Design the foot that carries a robot arm's first joint. Measured from its underside, the joint's shoulder lies at 99.7 mm; below it a 139 mm spigot reaches down 13.5 mm, held by ten radial M5 countersunk screws 7 mm under the shoulder, every 36° from 18°, anticlockwise from above, but the first 7° out of step, at 25°. The joint is 151 mm across, and a 2 mm thick rubber band covers the screws, in a seat 1.5 mm deep that runs 14 mm down from the shoulder. Underneath, on a 170 mm circle, four M8 screws at 45° and two 8 mm pins at 0° and 180°, 8 mm high, meet a 192 mm pad. A supply socket with an M20 x 1.5 thread enters from behind, at 90° and 36 mm up, and its cable needs the whole inside to loop and twist. Fitters wire the joint from below, and a cover then closes the opening. The shoulder joint tilts the foot with up to 330 N m in use, and with up to 775 N m when its brake stops the arm hard. 4,000 a year.

Wide at the bottom and joint-sized at the top, the foot is a cone: 190 mm across for 17 mm, then narrowing to 151 at 81 mm. Turning it from thick-walled 6061 tube cuts the spigot's bore, the band's seat and the cover's recess true to one axis. The 139 mm bore runs right through and leaves the cable its room.

Each M8 screw sits in a V-shaped pocket milled into the cone, open outward for a key. The floor is 23 mm up, and 7 mm of wall stays between pocket and bore. With one screw on the tilting side, it pulls 775/(2 x 0.085) = 4.6 kN in a hard stop, still little for an M8.

One pin has a round hole and the other a slot 1 mm longer, so that small errors in their distance don't jam the foot. Behind, a 30 mm spot face gives the socket a flat seat on the cone. The cover's recess is 158 mm wide and 3.5 mm deep, with four M3 threads. The piece is anodised.

The model, in CadQuery:

```python
"""Base."""

import math
import cadquery as cq

SHOULDER_HEIGHT = 180.7
CLEAR = {5: 5.5, 8: 8.5}
SUNK_HEAD = 2.24  # ISO 10642, times the thread
SUNK = 0.3  # countersunk heads lie this far under their face
PIN_FIT = 0.015  # a side: a dowel is this tight in one piece and this loose in the other
LEAD = 0.5  # lead-in chamfer
BAND = 1.5
INDEX = 7  # one screw of each seam stands this many degrees out of step, so that the seam closes one way only

R, OUT, SEAT, BORE_R = 75.5, 81, 14, 69.5
SEAM_SCREW, SEAM_COUNT = 5, 10
SEAT_R = R - BAND
BASE_HIGH = SHOULDER_HEIGHT - OUT
FOOT_R, FOOT_HIGH, CONE_TOP = 95, 17, 81
BOLT_R, BOLT_ANGLES, BOLT_SEAT = 85, (45, 135, 225, 315), 23  # four M8 on a 170 circle
POCKET_R, POCKET_FLANK = 8.3, 52  # the bolts' pockets open like a V
DOWEL, DOWEL_SEAT, DOWEL_SLOT, DOWEL_ANGLES = 8, 10, 1, (0, 180)
COVER_R, COVER, COVER_HOLES_R, COVER_ANGLES = 79, 3, 74, (20, 110, 200, 290)
INLET_Z, INLET_FACE, INLET_THREAD, INLET_SPOT = 36, 84, 20, 30  # the socket behind the base


def polar(r, angle):
    return (r * math.cos(math.radians(angle)), r * math.sin(math.radians(angle)))


def spaced(count, start=0):
    return [start + 360 * k / count for k in range(count)]


def revolved(points):
    """A round piece, from (radius, z) points."""
    return cq.Workplane("XZ").polyline(points).close().revolve(360, (0, 0, 0), (0, 1, 0))


def seam_screws():
    """Heads and holes of the radial screws under the band."""
    head, hole = SUNK_HEAD * SEAM_SCREW / 2, CLEAR[SEAM_SCREW] / 2
    sink = (
        revolved([(0, 1), (head + SUNK, 1), (head + SUNK, SUNK), (hole, hole - head), (hole, -7), (0, -7)])
        .rotate((0, 0, 0), (0, 1, 0), 90)
        .translate((SEAT_R - SUNK, 0, BASE_HIGH - SEAT / 2))
    )
    first, *rest = spaced(SEAM_COUNT, 180 / SEAM_COUNT)
    return [sink.rotate((0, 0, 0), (0, 0, 1), a) for a in (first + INDEX, *rest)]


def bolt_pocket(reach=40):
    """A bolt's pocket, for the bolt on +x."""
    tip = BOLT_R - POCKET_R / math.sin(math.radians(POCKET_FLANK))
    x, y = polar(reach, POCKET_FLANK)
    arc_x, arc_y = polar(POCKET_R / math.tan(math.radians(POCKET_FLANK)), POCKET_FLANK)
    return (
        cq.Workplane("XY", origin=(0, 0, BOLT_SEAT))
        .moveTo(tip + x, y)
        .lineTo(tip + arc_x, arc_y)
        .threePointArc((BOLT_R - POCKET_R, 0), (tip + arc_x, -arc_y))
        .lineTo(tip + x, -y)
        .close()
        .extrude(CONE_TOP - BOLT_SEAT)
    )


base = (
    revolved([
        (COVER_R, LEAD), (COVER_R + LEAD, 0),
        (FOOT_R - 0.8, 0), (FOOT_R, 0.8),
        (FOOT_R, FOOT_HIGH), (R, CONE_TOP),
        (R, BASE_HIGH - SEAT), (SEAT_R, BASE_HIGH - SEAT), (SEAT_R, BASE_HIGH),
        (BORE_R + LEAD, BASE_HIGH), (BORE_R, BASE_HIGH - LEAD),
        (BORE_R, COVER + 0.5), (COVER_R, COVER + 0.5),
    ])
    .edges("%CIRCLE")
    .filter(lambda e: round(e.Center().z, 3) in (FOOT_HIGH, CONE_TOP))
    .fillet(10)
)

for screw in seam_screws():
    base = base.cut(screw)

pocket = bolt_pocket()
for angle in BOLT_ANGLES:
    base = base.cut(pocket.rotate((0, 0, 0), (0, 0, 1), angle))

bolts = (
    cq.Workplane("XY")
    .pushPoints([polar(BOLT_R, a) for a in BOLT_ANGLES])
    .circle(CLEAR[8] / 2)
    .extrude(BOLT_SEAT)
)
dowel = (
    cq.Workplane("XY")
    .pushPoints([polar(BOLT_R, DOWEL_ANGLES[0])])
    .circle(DOWEL / 2 + PIN_FIT)
    .extrude(DOWEL_SEAT)
)
dowel_slot = (
    cq.Workplane("XY")
    .pushPoints([polar(BOLT_R, DOWEL_ANGLES[1])])
    .slot2D(DOWEL_SLOT + DOWEL + 2 * PIN_FIT, DOWEL + 2 * PIN_FIT)
    .extrude(DOWEL_SEAT)
)
cover_holes = (
    cq.Workplane("XY")
    .pushPoints([polar(COVER_HOLES_R, a) for a in COVER_ANGLES])
    .circle(3 / 2)
    .extrude(COVER + 0.5 + 9)
)
inlet_spot = cq.Workplane("XZ", origin=(0, INLET_FACE, INLET_Z)).circle(INLET_SPOT / 2).extrude(-15)
inlet_hole = cq.Workplane("XZ", origin=(0, INLET_FACE, INLET_Z)).circle(INLET_THREAD / 2).extrude(20)

result = (
    base.cut(bolts)
    .cut(dowel)
    .cut(dowel_slot)
    .cut(cover_holes)
    .cut(inlet_spot)
    .cut(inlet_hole)
)
```
